Two hollow steel beams, 100 mm wide, 200 mm high and with 8 mm walls, form the long bed of a tube-cutting machine; their centre lines lie 235 mm to either side of the middle, and this piece closes and joins them at one end. At the rear it also holds a sheet-metal end box through a 2 mm panel, with four M6 x 12 screws 120 mm to either side of the middle, at 60 and 160 mm above the beams' undersides. A drive pushes along one beam only, with up to 1.8 kN, cross tubes further in share that load, slag dust must stay out of the beams, and 400 are needed each year for both ends.

One plate does all three jobs: it seals both beams, ties their ends together and carries the box.

It is S235, laser cut to 570 × 200 mm, which is the outline over both beams, so the welds run round their outer edges. The thickness is 10 mm. An M6 x 12 screw through the 2 mm panel then uses all 10 mm of thread and ends flush, with no weld nuts behind. As a tie the plate stands 200 mm high between the beams, which helps the cross tubes keep them level with each other.

The four threads are tapped in a jig at the given places. Front and rear use the same plate; at the front the threads stay empty, which costs less than keeping two parts. A 60 mm hole sits in the middle, between the beams.

The model, in build123d:

```python
"""Tube bed end. z counts from the floor; the beams' undersides lie at z = 200."""

import math
from build123d import *

TB_BEAM = (100, 200, 8)
TB_X = 235
TB_Z = 300
TB_END_T = 10
TB_TOP, TB_BOTTOM = TB_Z + TB_BEAM[1] / 2, TB_Z - TB_BEAM[1] / 2
BOX_SCREWS = [(x, z) for x in (-120, 120) for z in (260, 360)]
X = Vector(1, 0, 0)
Y = Vector(0, 1, 0)
CUT = Mode.SUBTRACT


def outline(*points):
    """A face through corners (u, v), or (u, v, radius) where one is rounded."""
    corners, spans = [Vector(*p[:2]) for p in points], []
    for k, here in enumerate(corners):
        radius = points[k][2] if len(points[k]) > 2 else 0
        back, on = (corners[k - 1] - here).normalized(), (corners[(k + 1) % len(corners)] - here).normalized()
        half = math.radians(back.get_angle(on)) / 2
        leg = radius / math.tan(half)
        crown = here + (back + on).normalized() * (radius / math.sin(half) - radius) if radius else None
        spans.append((here + back * leg, crown, here + on * leg))
    edges = []
    for (start, crown, end), following in zip(spans, spans[1:] + spans[:1]):
        if crown is not None:
            edges.append(Edge.make_three_point_arc(start, crown, end))
        if (following[0] - end).length > 1e-6:
            edges.append(Edge.make_line(end, following[0]))
    face = Face(Wire(edges))
    return face if face.normal_at().Z > 0 else -face


def rect(u0, u1, v0, v1, r=0):
    return outline((u0, v0, r), (u1, v0, r), (u1, v1, r), (u0, v1, r))


def disc(d, u=0, v=0):
    return Face(Wire.make_circle(d / 2, Plane((u, v, 0))))


def sketch(axis, at, *faces):
    """Faces laid across an axis and facing along it. Across x, u and v are y and z; across y, x and z; across z, x and y."""
    plane = Plane.YZ.offset(at) if axis == X else Plane.XZ.offset(-at) if axis == Y else Plane.XY.offset(at)
    laid = [plane.location * f for face in faces for f in face.faces()]
    return [f if f.normal_at().dot(axis) > 0 else -f for f in laid]


def holes(axis, at, depth, d, points):
    extrude(sketch(axis, at, *(disc(d, *p) for p in points)), depth, mode=CUT)


half = TB_X + TB_BEAM[0] / 2
with BuildPart() as part:
    extrude(sketch(Y, 0, rect(-half, half, TB_BOTTOM, TB_TOP)), TB_END_T)
    holes(Y, 0, TB_END_T, 6, BOX_SCREWS)
    holes(Y, 0, TB_END_T, 60, [(0, TB_Z)])

result = part.part
```
